Seal the joint between the plastic hood and the aluminium base of an outboard drive's head. It holds a speed controller that has to stay dry in spray and short dunking in salt water. We build 40 heads a year.

With the leg's axis as datum and x forward, the base is a flat rectangle from x −68 to 112 and y ±44, with 6 mm corners. The hood's opening runs from x −44 to 90 and y ±33, also with 6 mm corners. Four round bosses of 9 mm stand on the base at x −56 and 102, y ±34, and fix the gap at 2 mm. The screws come up from under the base, through plain clearance holes, and pass through these bosses. The hood is opened for service now and then.

The gap is fixed at 2 mm by the bosses, so only the free thickness sets the sealing pressure. I take 3 mm closed-cell EPDM foam, squeezed by a third. It needs little force from four screws in a plastic hood, fills small unevenness and recovers when the hood is opened.

The outline follows the base, 180 × 88, and the opening follows the hood, 134 × 66. That leaves bands of 11 along the sides and 22 to 24 at the ends.

The bosses need holes of their own. At 9.5 they clear the 9 mm bosses, so the foam does not creep under them and spoil the gap. At least 5 mm of foam is left outside each hole. Water can still creep up past the screws into these holes; there the 8.5 mm of foam between hole and opening keeps it out, so the seal stays unbroken all round. A plain flat shape like this is die-cut from sheet in one stroke.

The part in CadQuery (millimetres):

```python
"""Head gasket."""

import cadquery as cq

HEAD_FOAM = 3
ARM_Y = 44
YOKE_AFT = -68
YOKE_FORE = 112
HOOD_SCREWS = [(x, y) for x in (-56, 102) for y in (-34, 34)]
HOOD_BOSS = 9


def hood_mouth(depth):
    return (
        cq.Workplane("XY")
        .polyline([(-44, -33), (90, -33), (90, 33), (-44, 33)])
        .close()
        .extrude(depth)
        .edges("|Z")
        .fillet(6)
    )


gasket = (
    cq.Workplane("XY")
    .center((YOKE_AFT + YOKE_FORE) / 2, 0)
    .rect(YOKE_FORE - YOKE_AFT, 2 * ARM_Y)
    .extrude(HEAD_FOAM)
    .edges("|Z")
    .fillet(6)
    .cut(hood_mouth(HEAD_FOAM))
    .faces(">Z")
    .workplane(origin=(0, 0, 0))
    .pushPoints(HOOD_SCREWS)
    .hole(HOOD_BOSS + 0.5)
)

result = gasket
```
